A vacuum station's suction motor stands upright in a plastic cup, and its lower end needs a soft seat that centres it and keeps its hum out of the housing. Measured up from the cup's floor, a round socket 39.9 mm in bore, widening to 40.0, rises 8.5 mm. The motor's end boss is 30 mm across, with its flat end at 4.5 mm and the motor's wider body starting at 12.5 mm.

The motor weighs 1.2 kg and turns at 32,000 rpm. Its reaction torque, 0.12 N m running and 0.3 at the start, is shared with another soft mount at the top. The motor is pushed in from above without fasteners, and a cap screwed onto the cup then presses it down through the top mount. We build 100,000 stations a year.

The seat has to carry 11.8 N and the cap's press, centre the boss and let nothing hard touch, so it is one pressed rubber cup with a floor.

The floor is 5 mm thick in a 4.5 mm gap, so the motor starts with 0.5 mm of squeeze once the cap is on. Its 18 mm hole leaves a ring of 452 mm² under the boss, and the weight presses on it with only 0.026 MPa. In rubber of 50 Shore A, with a modulus of about 2.5 MPa, that alone gives 0.05 mm of squeeze; 0.5 mm takes about 0.25 MPa, or 113 N, and the cap's press supplies the rest.

The side wall is 5.3 mm thick. Its 29.6 mm bore grips the 30 mm boss, and its 40.2 mm outside grips the socket, so friction holds the ring in the cup and the motor in the ring. The ring is 12 mm high. It stands 3.5 mm above the socket's rim, which keeps rubber between boss and plastic, and stops 0.5 mm below the motor's body, so the floor takes the weight.

The mould parts at the rim, and the plain stepped shape needs no slide.

The part in OpenSCAD (millimetres):

```openscad
// Lower motor ring. It stands on the cup's floor, which is at z = 15.5 here.

$fn = 96;

cup_wall = 3.5;
cup_z = 12;
blower_z = 20;

foot = cup_z + cup_wall;

rotate_extrude()
    polygon([
        [9, foot],
        [20.1, foot],
        [20.1, foot + 12],
        [14.8, foot + 12],
        [14.8, blower_z + 0.5],
        [9, blower_z + 0.5]
    ]);
```
